A box arm is open underneath and must be closed against twist, yet stay open for its drive. The closure comes in two halves that meet on the centre line; this is the left one.

From the table's axis, x toward the nose, z from the deck's top: the root plate is at x = −827, a rib from −500 to −494, the nose plate at 221. The side wall's inner face is 152 mm out at the root and 207 mm from −210 to 176, then narrows to 161 mm at the nose. The underside runs from z = −275 at the root to −353 between x = −369 and −194, and up to −273 at the nose. The deck is 20 mm thick.

The drive's housing, Ø348 with a lobe to x = −240, is lowered out after a shift of 40 mm toward the root. Between root and rib, hands must reach the cables. A sheet cover is screwed on below. The twist reaches 3,700 N m and reverses as the machine tilts and turns.

Only the stretch from root to rib can be closed, so there the piece is a floor, welded to root plate, side and rib. Beyond x = −465 it shrinks to a 21 mm rail and a strap at the nose. The window is then 372 mm wide for the 348 mm housing.

The hand hole, 200 × 260 mm over both halves, weakens the floor. The twist puts about 3.1 kN across the 67 mm strip on each side. With square corners the strip would bend over its whole 130 mm half length: 3,100 × 130 / 4,490 = 90 MPa, in a load that reverses. Corners of R90 leave only 80 mm straight and roughly halve this. The window has R30 corners.

I use S355 of 6 mm, laser cut and bent twice, by 10° and 11°, to follow the belly. Seven M6 threads along the outer edge hold the cover; they are tapped after welding.

Left sharp from the laser, the edges of the hand hole and the window would cut the hands that reach through. I have them broken by 0.4 mm on both faces before painting.

CAD program (build123d, mm):

```python
"""Left belly frame. A rail, with half of the strap at the nose and half of the floor that closes the arm's root against twist."""

import math
from build123d import *

def both_sides(places):
    """The places, then their mirror images across the x axis."""
    return [*places, *((x, -y) for x, y in reversed(places) if y)]


def between(points, x):
    """The height of a polyline at x."""
    (x0, y0), (x1, y1) = next((a, b) for a, b in zip(points, points[1:]) if x <= b[0] or b is points[-1])
    return y0 + (y1 - y0) * (x - x0) / (x1 - x0)


ARM_LENGTH = 850
SKIN = 6
SKIN_RADIUS = 8
EDGE_BREAK = 0.4  # on the edges of the hand hole and the window, dressed by hand before painting
ROOT_THICK = 23
ROOT_WIDTH = 320
ARM_ROOT = ROOT_THICK - ARM_LENGTH
ARM_KINK = -210
ARM_NOSE = 229
ARM_HALF = 215
NOSE_CHAMFER = 50
DECK_LIP = 2
DECK_EDGE = [(ARM_ROOT, ROOT_WIDTH / 2), (ARM_KINK, ARM_HALF), (ARM_NOSE - NOSE_CHAMFER, ARM_HALF), (ARM_NOSE, ARM_HALF - NOSE_CHAMFER)]
SIDE_LINE = [(x - DECK_LIP * back, y - DECK_LIP) for (x, y), back in zip(DECK_EDGE[:3], (0, 0, 0.5))]
NOSE_X = ARM_NOSE - DECK_LIP - SKIN
SIDE_END = NOSE_X + SKIN * math.sqrt(0.5)
SIDE_LINE.append((SIDE_END, SIDE_LINE[2][1] - (SIDE_END - SIDE_LINE[2][0])))
NOSE_HALF = SIDE_LINE[3][1] - SKIN * math.sqrt(0.5)
INSIDE_LINE = [*((x - SKIN * back, y - SKIN - 0.1) for (x, y), back in zip(SIDE_LINE[:3], (0, 0, 0.4))), (NOSE_X, NOSE_HALF - 0.2)]
BELLY_LINE = [(ARM_ROOT, -275), (-369, -353), (-194, -353), (NOSE_X, -273)]
BELLY_RAIL, BELLY_WINDOW, BELLY_CORNER = 21, (-465, 198), 30
LOOM_HOLE = (-660, 200, 260, 90)  # centre, width, length and corner radius of the hand hole under the loom
BELLY_SCREWS = both_sides([(x, between(INSIDE_LINE, x) - BELLY_RAIL / 2) for x in (-808, -650, -478, -285, -130, 20, 160)])


def folded(plane, rows, thick, radius, break_near=False, break_far=False):
    """A plate bent about the plane's normal. A row (u, v, near, far) is a corner of one face and the plate's two edges there; the metal lies to the left.
    Either of those edges may be broken."""
    along, corners = plane.z_dir, [plane.from_local_coords((u, v, 0)) for u, v, _, _ in rows]
    ways = [(b - a).normalized() for a, b in zip(corners, corners[1:])]
    turns = [0, *(math.atan2(a.cross(b).dot(along), a.dot(b)) for a, b in zip(ways, ways[1:])), 0]
    radii = [radius + thick if turn > 0 else -radius for turn in turns]
    setbacks = [r * math.tan(turn / 2) for r, turn in zip(radii, turns)]
    with BuildPart() as sheet:
        for k, way in enumerate(ways):
            left, start, end = along.cross(way), corners[k] + way * setbacks[k], corners[k + 1] - way * setbacks[k + 1]
            (near, far), (next_near, next_far), length = rows[k][2:], rows[k + 1][2:], (end - start).length
            with BuildSketch(Plane(start, x_dir=way, z_dir=left)):
                Polygon((0, -far), (length, -next_far), (length, -next_near), (0, -near), align=None)
            extrude(amount=thick, dir=left)
            broken = [(near, next_near)] * break_near + [(far, next_far)] * break_far
            for first, last in broken:
                run = end - start + along * (last - first)
                reach = EDGE_BREAK * round(run.length / length)  # a mitred edge crosses the section at a slant
                with BuildSketch(Plane(start, x_dir=left, z_dir=way)):
                    with Locations((0, first), (thick, first)):
                        Polygon((EDGE_BREAK, 0), (0, reach), (-EDGE_BREAK, 0), (0, -reach), align=None)
                extrude(amount=run.length, dir=run.normalized(), mode=Mode.SUBTRACT)
            if abs(turns[k + 1]) > 1e-6:
                with BuildSketch(Plane(end, x_dir=left, z_dir=way)):
                    Polygon((0, next_near), (thick, next_near), (thick, next_far), (0, next_far), align=None)
                    for _, last in broken:
                        with Locations((0, last), (thick, last)):
                            RegularPolygon(EDGE_BREAK, 4, mode=Mode.SUBTRACT)
                revolve(axis=Axis(end + left * radii[k + 1], along * math.copysign(1, turns[k + 1])), revolution_arc=math.degrees(abs(turns[k + 1])))
    return sheet.part


def belly_rows(start, end, inset):
    """Rows of a plate that follows the belly from start to end, drawn in from the arm's sides."""
    stations = sorted({start, end, *(x for x, _ in INSIDE_LINE + BELLY_LINE if start < x < end)})
    return [(x, between(BELLY_LINE, x), inset - between(INSIDE_LINE, x), between(INSIDE_LINE, x) - inset) for x in stations]


def belly_places(places=BELLY_SCREWS):
    """The belly's screws, or other places, on the frame's underside, z pointing out of the arm."""
    slope = lambda x: between(BELLY_LINE, x + 1) - between(BELLY_LINE, x)
    return [Plane((x, y, between(BELLY_LINE, x)), x_dir=(0, 1, 0), z_dir=(slope(x), 0, -1)).location for x, y in places]


# Beside the first bend the window's sides run parallel to the centre line, so that their broken edges pass through it without a kink
window = belly_rows(*BELLY_WINDOW, BELLY_RAIL)
window[1:2] = [(x, between(BELLY_LINE, x), *window[1][2:]) for x in (window[1][0] - 5, window[1][0], window[1][0] + 5)]

with BuildPart() as frame:
    add(folded(Plane.XZ, belly_rows(ARM_ROOT, NOSE_X, 0), SKIN, SKIN_RADIUS))
    add(folded(Plane.XZ, window, SKIN, SKIN_RADIUS), mode=Mode.SUBTRACT)
    corners = frame.edges(Select.LAST).filter_by(lambda edge: abs(edge.length - SKIN) < 0.01).group_by(Axis.X)
    fillet(corners[0] + corners[-2] + corners[-1], BELLY_CORNER)
    with BuildSketch(*belly_places([(LOOM_HOLE[0], 0)])):
        RectangleRounded(*LOOM_HOLE[1:])
    extrude(amount=-SKIN, mode=Mode.SUBTRACT)
    # Hands reach through both openings: their edges are broken on both faces. The outer edges lie in welds
    rim = lambda middle: ARM_ROOT + 10 < middle.X < NOSE_X - 10 and abs(middle.Y) < between(INSIDE_LINE, middle.X) - 0.75 * BELLY_RAIL
    chamfer([edge for edge in frame.edges() if abs(edge.length - SKIN) > 0.01 and rim(edge @ 0.5)], EDGE_BREAK)
    with Locations(*belly_places()):
        Hole(3, SKIN + 1)
    split(bisect_by=Plane.XZ)

result = frame.part
```
